- Roofs the battery tunnel of a small quadcopter and carries its flight board.
- Datum: centreline; y from the nose, z from the ground, in mm.
- Supports at z 31.8: posts at (±11, 51.8) and pillars at (±24, 120.3), all with 1.7 screws. Two 1.1 locating pegs at (±8.1, 53.5).
- Battery top at z 31.5.
- Board: 36 x 72, underside at z 40.5, 1.4 screws at (±15, 58.5) and (±15, 90.5). A button presses on it at y 78.2; rotors shake it at up to 150 Hz.
- Arm leads rise outside x ±20 between y 100 and 114.
- The body's tail opening at y 128, 40.8 wide at z 31.8 and 41 at the top, must be closed from the deck up to the shell's edge at z 34.5.
- A 31 mm aerial, 1.1 thick, lies across at y 124.5, z 41.5, clear of the board.
- Every gram counts. 200,000 a year.

Only 0.3 mm separates the battery from the deck's seats, so all stiffness has to stand on top. I mould a 1 mm ABS plate and cut two windows of 30.5 x 30.5 mm in it, which save about 1.9 g. That leaves a narrow rail along each side.

On each rail stands a 1 mm web that runs from the front board post to the tail pillar. It is 5.5 mm high at the rear posts, far from either support, and tapers to 1 mm at both ends. It holds the board against the button and the rotors' shaking.

Four 3.1 mm posts lift the board to its height. The plate is 34 mm wide along the battery and widens only behind y 115, so the arm leads pass beside it. A low strip at the tail closes the opening, 0.1 mm under the shell's edge. Two slotted forks, 20 mm apart, hold the aerial.

CAD program (build123d, mm):

```python
"""Deck."""

import math
from functools import cache
from build123d import *

WALL = 1.0
PIN_DRAFT = 0.6  # bosses, ribs and bores
SHUT_OFF = 3  # degrees that the sides of the body's tail opening lean; it widens upward
SPLAY = math.tan(math.radians(SHUT_OFF))
GAP = 0.1  # under the shell's edge, and across the hole for a locating peg
BIG_CLEAR = 1.9
SMALL_PILOT = 1.1
SMALL_BOSS = 3.1


def whole(half):
    """An outline from its +x half."""
    return [*half, *[(-x, *rest) for x, *rest in half[::-1] if x]]


TAIL_Y = 128.5
TAIL_SEAM = 34.5
TAIL_PILLAR = (24, 120.3)
DECK_Z, DECK_SCREW, BULKHEAD_Y = 31.8, (11, 51.8), 53.5
DECK_PEG, DECK_PEG_D = (8.1, BULKHEAD_Y), 1.1
DECK_WINDOW = (30.5, 30.5, 7)
DECK_WEB_X, DECK_WEB_H, DECK_WEB_END = 15.9, 5.5, 1  # highest at the rear posts
BOARD_Y = 74.5
BOARD_Z = 40.5
BOARD_HOLE = (15, 16)
AERIAL_L, AERIAL_D, AERIAL_Y, AERIAL_Z, AERIAL_FORK_X = 31, 1.1, 124.5, 41.5, 10  # a quarter wave at 2.4 GHz
PACK_X = 16.5
PACK_Y0 = 57
LATCH_X = 19.8
LATCH_Z = 23


def corners(outline):
    """Each corner (x, y) or (x, y, radius), counter-clockwise: its place, its radius, and the ways in and out."""
    if sum(a[0] * b[1] - a[1] * b[0] for a, b in zip(outline, [*outline[1:], outline[0]])) < 0:
        outline = outline[::-1]
    points = [Vector(*c[:2]) for c in outline]
    for k, (point, corner) in enumerate(zip(points, outline)):
        yield point, (*corner, 0)[2], (point - points[k - 1]).normalized(), (points[(k + 1) % len(points)] - point).normalized()


def contour(outline, z=0.0):
    """The outline as lines and arcs at height z."""
    turns = []
    for point, radius, come, go in corners(outline):
        point, half = point + Vector(0, 0, z), math.radians(come.get_angle(go)) / 2
        reach = radius * math.tan(half)
        turns.append((point - come * reach, point + (go - come).normalized() * radius * (1 / math.cos(half) - 1) if radius else None, point + go * reach))
    edges = []
    for (start, middle, end), following in zip(turns, [*turns[1:], turns[0]]):
        if middle is not None:
            edges.append(Edge.make_three_point_arc(start, middle, end))
        edges.append(Edge.make_line(end, following[0]))
    return Wire(edges)


def prism(outline, z0, z1, draft=0.0, base=None):
    """The outline drawn from z0 to z1, narrowing toward z1; it has its own size at z0, or at base."""
    solid = Solid.extrude(Face(contour(outline, z0)), (0, 0, z1 - z0))
    if not draft:
        return solid
    sides = [face for face in solid.faces() if abs(face.normal_at().Z) < 0.5]
    return solid.draft(sides, Plane((0, 0, z0 if base is None else base), z_dir=(0, 0, z1 - z0)), draft)


def slab(profile, reach=90):
    """A side profile (y, z) drawn right across."""
    return Plane.YZ * prism(profile, -reach, reach)


def oblong(x, y, across, along, radius=0.0):
    return [(x + i * across / 2, y + j * along / 2, radius) for i, j in ((-1, -1), (1, -1), (1, 1), (-1, 1))]


def post(at, root, tip, d, draft=PIN_DRAFT):
    """An upright boss or core pin, d across at its tip."""
    plane, high = Plane((*at[:2], root), z_dir=(0, 0, math.copysign(1, tip - root))), abs(tip - root)
    return Solid.make_cone(d / 2 + high * math.tan(math.radians(draft)), d / 2, high, plane) if draft else Solid.make_cylinder(d / 2, high, plane)


def rib(x, y, across, along, root, tip):
    return prism(oblong(x, y, across, along), root, tip, PIN_DRAFT, base=tip)


def both(*solids):
    """Features of the +x side, and their twins."""
    return [s for solid in solids for s in (solid, solid.mirror(Plane.YZ))]


BOARD_SCREWS = [(i * BOARD_HOLE[0], BOARD_Y + j * BOARD_HOLE[1]) for i in (1, -1) for j in (1, -1)]


@cache
def make_deck():
    """The roof of the battery tunnel, which carries the flight board."""
    (x, y), tail = TAIL_PILLAR, LATCH_X + SPLAY * (DECK_Z - LATCH_Z)
    with BuildPart() as deck:
        add(prism(whole([(PACK_X + 0.5, DECK_SCREW[1] - 2.6, 2), (PACK_X + 0.5, y - 5, 1), (x + 3, y - 3, 2), (x + 3, y + 3, 2), (tail, y + 4.5), (tail, TAIL_Y - 0.2)]), DECK_Z, DECK_Z + WALL))
        add(rib(0, TAIL_Y - 0.8, 2 * tail - 0.2, WALL, DECK_Z + WALL, TAIL_SEAM - GAP))
        add([post(at, DECK_Z + WALL, BOARD_Z, SMALL_BOSS) for at in BOARD_SCREWS])
        # A web on each rail, from the front post to the tail, keeps the board still under the button and the rotors' shaking
        top, front, rear, end = DECK_Z + WALL, BOARD_Y - BOARD_HOLE[1], BOARD_Y + BOARD_HOLE[1], y + DECK_WEB_END
        profile = slab([(front, top), (front, top + DECK_WEB_END), (rear, top + DECK_WEB_H), (y, top + DECK_WEB_END), (end, top)])
        add(both(rib(DECK_WEB_X, (front + end) / 2, WALL, end - front, top, top + DECK_WEB_H) & profile))
        add([post(at, BOARD_Z, DECK_Z + WALL, SMALL_PILOT - 0.1) for at in BOARD_SCREWS], mode=Mode.SUBTRACT)
        # Two forks that hold the control aerial across the tail
        add(both(rib(AERIAL_FORK_X, AERIAL_Y, WALL, AERIAL_D + 2 * WALL, DECK_Z + WALL, AERIAL_Z + AERIAL_D)))
        add(prism(oblong(0, AERIAL_Y, AERIAL_L, AERIAL_D), AERIAL_Z - AERIAL_D / 2, AERIAL_Z + 2), mode=Mode.SUBTRACT)
        with BuildSketch(Plane.XY.offset(DECK_Z)):
            with Locations(DECK_PEG, (-DECK_PEG[0], DECK_PEG[1])):
                Circle((DECK_PEG_D + GAP) / 2)
            with Locations([(s * at[0], at[1]) for at in (DECK_SCREW, TAIL_PILLAR) for s in (1, -1)]):
                Circle(BIG_CLEAR / 2)
            with Locations((0, PACK_Y0 + 32)):
                with GridLocations(0, 33, 1, 2):
                    RectangleRounded(*DECK_WINDOW)
            with Locations((0, AERIAL_Y - 0.2)):
                RectangleRounded(16, 3, 1)
        extrude(amount=WALL, mode=Mode.SUBTRACT)
    return deck.part


result = make_deck()
```
